A nitrogen generator's cabinet surrounds a steel deck and leaves a gap all round it. A fan should draw its air through filter mats in the doors, not from under the deck, where oxygen-rich exhaust leaves.

- Close the gap along one long side and round both its corners.
- Datum: centre of the deck's top face. The deck ends 295 mm to the side and 670 mm to front and rear. The cabinet's inner faces lie at 323.5 and 698.5 mm, with a 48.5 mm inside corner radius.
- At front and rear, stop at a bracket whose near side is 274 mm from the centreline.
- Along the side, equipment on the deck reaches out to 275 mm.
- A partition crosses the deck's margin with its lower edge 2 mm above the deck.
- The cabinet is lowered past the seal; its skirt has a flange that reaches 13.5 mm inward from the inner face, to 310 mm from the centreline.
- 5 to 40 °C; 300 a year.

The seal has to bridge 28.5 mm and let a steel flange pass during assembly, so it is a flexible lip, cut from 2 mm NBR sheet. That thickness just fits under the partition.

The band is 44.5 mm wide. Of this, 15 mm lies on the deck and is glued to it, which leaves 5 mm to the equipment. The other 29.5 mm stands free: 1 mm more than the gap, so its edge presses on the cabinet wall.

The skirt's flange overlaps the free lip by 14.5 mm and leaves 15 mm to the deck's edge. The lip folds down into that space as the flange passes, then springs back. A rigid strip would block the cabinet.

Both corners are in one piece with the side, so no joint falls in a curve. Their radii, 49.5 mm outside and 5 mm inside, share a centre and keep the band's width constant. The ends are cut straight, to butt against the brackets.

The part in FreeCAD (millimetres):

```python
"""Side floor seal. A rubber lip from the deck to the skirt, so that the fan draws its air through the mats."""

import FreeCAD as App
import Part
from FreeCAD import Vector

WIDTH = 650
LENGTH = 1400
CORNER_R = 50
SHEET = 1.5
BRACKET_X = 259
BRACKET_W = 30
BASE_HALF = 670
RAIL_X = 245
CHANNEL_W = 100
FLOOR_SEAL_T, FLOOR_SEAL_LAP, FLOOR_SEAL_PRESS = 2, 15, 1


def slab(w, h, start, end, r):
    box = Part.makeBox(w, h, end - start, Vector(-w / 2, -h / 2, start))
    corners = [e for e in box.Edges if abs(e.Vertexes[0].Z - e.Vertexes[-1].Z) > 0.001]
    return box.makeFillet(r, corners)


inset, lap, end = SHEET - FLOOR_SEAL_PRESS, 2 * FLOOR_SEAL_LAP, BRACKET_X + BRACKET_W / 2
part = slab(WIDTH - 2 * inset, LENGTH - 2 * inset, 0, FLOOR_SEAL_T, r=CORNER_R - inset)
part = part.cut(slab(2 * RAIL_X + CHANNEL_W - lap, 2 * BASE_HALF - lap, 0, FLOOR_SEAL_T, r=5))
side = Part.makeBox(WIDTH, LENGTH, FLOOR_SEAL_T + 2, Vector(end, -LENGTH / 2, -1))

result = part.common(side).removeSplitter()
Part.show(result)
```
